Behind the vented face of a rack cover, this piece keeps out a 5 mm rod, passes 22 l/s of air and stiffens the cover. With 100 N on the middle of a 430 mm span, the cover may sink less than 4.5 mm; its plastic frame alone would sink about 11.5 mm.

Datum: middle of the frame, 7.5 mm right of the middle of the whole cover, z from the chassis ears, mm. The front of this piece rests at z 26 on the frame, which offers 3 mm posts at x ±57 and ±171, y ±34.5. The frame's inner walls are at y ±39.4 there and ±40 at z 14.7. The drives reach z 10. A driver must reach 5.5 mm screw heads at (−111.2, 11.6) and (−64, −11.6) from behind; the frame is closed in front of them, so no rod comes through there. Earth it under the 2.9 screw at (220, 9.5), which also holds a spring clip, in a bed 0.38 mm deep in the frame's ledge, whose rear face is at z 13; pegs of 1.8 mm stand beside it at (215.7, 9.5), (222.8, 6.6) and (222.8, 12.4). We build 20,000 a year.

Stiffness decides the material: galvanised steel, 0.38 mm, about ninety times as stiff as the frame's plastic. A flat sheet would add almost nothing, so both long edges turn back into flanges 11.3 mm deep, ending in hems 4.5 mm high. Together with the solid borders they give about 290 mm⁴, and the foot still stays 4.7 mm off the drives.

The cells are kites of 10.7 × 5.1 mm. The largest circle in one is 4.5 mm, and webs of about 0.75 mm leave 72% open. That web is two thicknesses, which a progressive die can punch.

The inner four post holes are round, 3.5 mm; the outer four are slots, so the frame can grow with heat. Two 7 mm holes admit the driver, and cells that would break into them are left out. A 7 mm tail drops to the earth screw, cut clear of the pegs. It is masked when the sheet is painted.

The model, in CadQuery:

```python
"""Inner mesh."""

import cadquery as cq
from math import cos, floor, radians, sin, tan

HEIGHT = 86
PLAY = 0.15  # a side, between mouldings
SHEET_PLAY = 0.5  # round the pegs
BODY_X = 7.5  # middle of frame and mesh, the origin here, from the middle of the whole cover, from which the clips count
VENTS = dict(length=21.5, width=10, nose=6, pair=32, pitch=29.2, row=7.7, columns=12, rows=8)
VENT_EYE = 7
VENT_R = 0.4  # corners of the punches
LEDGE_Z = 13
PEG_D = 1.8
PEG_BACK = 4.3
NECK_PEG_BACK, NECK_PEG_PLAY = 3.2, 0.1  # two of the pegs stand beside the neck of the spring clip
MESH_T, MESH_Z, MESH_L, MESH_W, MESH_R = 0.38, 26, 359, 76.6, 0.4
FLANGE_H, HEM_H = 11.3, 4.5  # hemmed flanges make the mesh the beam of the bezel: 100 N on the face sink the rim by 3.4, of 4.5 to the drives
CELLS = dict(length=10.7, width=5.1, nose=2.8, pair=14.7, pitch=12.5, row=3, columns=28, rows=20)
KEY_D = 7  # holes for the driver
POST_Y = 34.5
POST_PITCH = 114
POST_COUNT = 4
POST_HOLE, POST_FLOAT = 3.5, 1  # the mesh's outer holes are slots, for heat growth
TAB_W = 7
TAB_R = 1.5
TAIL_FALL = 60
TAIL_BACK = 3
ARM_VENTS = [(2, 2), (5, 8)]  # (row, place) of the two vents in the cover's face that lie in front of the driver's holes
CLEAR_D = 3.4
LEFT_CLIP_X, LEFT_CLIP_Y, RIGHT_CLIP_X, RIGHT_CLIP_Y = -232.5, 33.5, 233.5, 9.5
CLIP_T, CLIP_W, CLIP_R, CLIP_BASE = 0.3, 4, 1.2, 9.4
CLIP_LEAF = [(7, 5.1), (45, 4.2), (-20, 4.2)]  # lean and length of the three parts of each leaf of the spring clip
CLIP_TAB_W, CLIP_REACH, CLIP_RELIEF, CLIP_CORNER_R = 6.5, 6, 1.8, 1.2
CLIPS = [(LEFT_CLIP_X, -LEFT_CLIP_Y, 180), (LEFT_CLIP_X, LEFT_CLIP_Y, 0), (RIGHT_CLIP_X, -RIGHT_CLIP_Y, -90), (RIGHT_CLIP_X, RIGHT_CLIP_Y, -90)]
CLIP_SCREWS = [(x + CLIP_REACH * sin(radians(turn)), y - CLIP_REACH * cos(radians(turn))) for x, y, turn in CLIPS]
EARTH_SCREW = CLIP_SCREWS[-1]
EARTH_X, EARTH_Y = EARTH_SCREW[0] - BODY_X, EARTH_SCREW[1]
TAB_END = EARTH_X + TAB_W / 2
POSTS = [((k - (POST_COUNT - 1) / 2) * POST_PITCH, y) for k in range(POST_COUNT) for y in (-POST_Y, POST_Y)]


def slope(degrees):
    return tan(radians(degrees))


def kites(length, width, nose, pair, pitch, row, columns, rows):
    """Corners of each kite by (row, place), from its blunt end. The rows point right and left in turn."""
    start = -(pair + (columns - 1) * pitch) / 2
    shape = [(0, 0), (nose, -width / 2), (length, 0), (nose, width / 2)]
    return {(i, k): [((-1) ** i * (start + k * pitch + x), ((rows - 1) / 2 - i) * row + (-1) ** i * y) for x, y in shape]
            for i in range(rows) for k in range(columns)}


VENT_CORNERS = kites(**VENTS)
VENT_EYES = {(i, k): (corners[0][0] + (-1) ** i * VENT_EYE, corners[0][1]) for (i, k), corners in VENT_CORNERS.items()}
ARM_TIP_BOSSES = [VENT_EYES[place] for place in ARM_VENTS]


def rounded(corners, radius):
    return cq.Sketch().polygon([*corners, corners[0]]).vertices().fillet(radius)


def mesh_line():
    """Corners of the middle line of one edge of the mesh, as (y, z): bend, foot of the flange, and the hem that is turned outward."""
    y, top, foot, step = (MESH_W - MESH_T) / 2, MESH_Z - MESH_T / 2, MESH_Z - FLANGE_H + MESH_R + MESH_T, 2 * MESH_R + MESH_T
    return [(y, top), (y, foot), (y + step, foot), (y + step, MESH_Z - FLANGE_H + HEM_H)]


def tail_line():
    """Corners of the middle line of the mesh's tail, as (x, z)."""
    x, top, foot = MESH_L / 2 + TAIL_BACK, MESH_Z - MESH_T / 2, LEDGE_Z + MESH_T / 2
    return [(MESH_L / 2, top), (x, top), (x + (top - foot) / slope(TAIL_FALL), foot), (TAB_END, foot)]


def cells():
    """The cells of the mesh, but for those that the driver's holes would break into."""
    return {place: corners for place, corners in kites(**CELLS).items()
            if all(cq.Wire.makePolygon(corners, close=True).distance(cq.Vertex.makeVertex(x, y, 0)) > KEY_D / 2 + 2 * MESH_T
                   for x, y in ARM_TIP_BOSSES)}


def clip_tab():
    """Corners and radii of the tab that is screwed down, from the flat between the roots of the leaves."""
    flat = CLIP_BASE / 2 - (CLIP_R + CLIP_T / 2) * slope((90 + CLIP_LEAF[0][0]) / 2)
    neck, near, far = floor(10 * (flat - CLIP_CORNER_R)) / 10, -CLIP_W / 2 - CLIP_RELIEF, -CLIP_REACH - PEG_BACK - PEG_D - PLAY
    side = [(flat, -CLIP_W / 2, 0), (neck, -CLIP_W / 2, CLIP_CORNER_R), (neck, near, 1), (CLIP_TAB_W / 2, near - 1, 1), (CLIP_TAB_W / 2, far, 2)]
    return side + [(-x, y, r) for x, y, r in reversed(side)]


def clip_pegs(x, y, turn):
    """Places on the frame of the three pegs of a clip: one through its tab, and one on each side of its neck."""
    beside = min(abs(corner[0]) for corner in clip_tab()) + NECK_PEG_PLAY + PEG_D / 2
    clip = cq.Location((x - BODY_X, y, 0), (0, 0, 1), turn)
    pegs = [(0, -CLIP_REACH - PEG_BACK, 0), (-beside, -NECK_PEG_BACK, 0), (beside, -NECK_PEG_BACK, 0)]
    return [(clip * cq.Location(at)).toTuple()[0][:2] for at in pegs]


half = MESH_T / 2

# sheet with its hemmed flanges
bend, foot, turn, end = mesh_line()
bend_y, bend_z = bend[0] - MESH_R - half, bend[1] - MESH_R - half  # centre of the bend
mesh = (
    cq.Workplane("YZ")
    .moveTo(0, bend[1] + half)
    .lineTo(bend_y, bend[1] + half)
    .tangentArcPoint((bend[0] + half, bend_z), relative=False)
    .lineTo(foot[0] + half, foot[1])
    .tangentArcPoint((turn[0] - half, turn[1]), relative=False)
    .lineTo(end[0] - half, end[1])
    .lineTo(end[0] + half, end[1])
    .lineTo(turn[0] + half, turn[1])
    .tangentArcPoint((foot[0] - half, foot[1]), relative=False)
    .lineTo(bend[0] - half, bend_z)
    .tangentArcPoint((bend_y, bend[1] - half), relative=False)
    .lineTo(0, bend[1] - half)
    .close()
    .extrude(MESH_L / 2, both=True)
    .mirror("XZ", union=True)
)

# tail, down to the earth screw
root, brow, heel, tip = tail_line()
shift = half * slope(TAIL_FALL / 2)
brow_top, brow_under = (brow[0] + shift, brow[1] + half), (brow[0] - shift, brow[1] - half)
heel_top, heel_under = (heel[0] + shift, heel[1] + half), (heel[0] - shift, heel[1] - half)
tail = (
    cq.Workplane("XZ", origin=(0, EARTH_Y, 0))
    .polyline([
        (root[0], root[1] + half), brow_top, heel_top, (tip[0], tip[1] + half),
        (tip[0], tip[1] - half), heel_under, brow_under, (root[0], root[1] - half),
    ])
    .close()
    .extrude(TAB_W / 2, both=True)
)
for (x, z), radius in [(brow_top, TAB_R + MESH_T), (brow_under, TAB_R), (heel_top, TAB_R), (heel_under, TAB_R + MESH_T)]:
    tail = tail.edges(cq.selectors.NearestToPointSelector((x, EARTH_Y, z))).fillet(radius)

holes = (
    cq.Workplane("XY")
    .pushPoints(ARM_TIP_BOSSES)
    .circle(KEY_D / 2)
    .pushPoints([(EARTH_X, EARTH_Y)])
    .circle(CLEAR_D / 2)
    .pushPoints(clip_pegs(*CLIPS[-1]))
    .circle(PEG_D / 2 + SHEET_PLAY)
    .pushPoints([(x, y) for x, y in POSTS if abs(x) < POST_PITCH])
    .circle(POST_HOLE / 2)
    .pushPoints([(x, y) for x, y in POSTS if abs(x) >= POST_PITCH])
    .slot2D(POST_FLOAT + POST_HOLE, POST_HOLE)
    .extrude(HEIGHT)
)
punches = (
    cq.Workplane("XY")
    .placeSketch(*[rounded(corners, VENT_R) for corners in cells().values()])
    .extrude(HEIGHT)
)

result = mesh.union(tail).cut(holes).cut(punches)
```
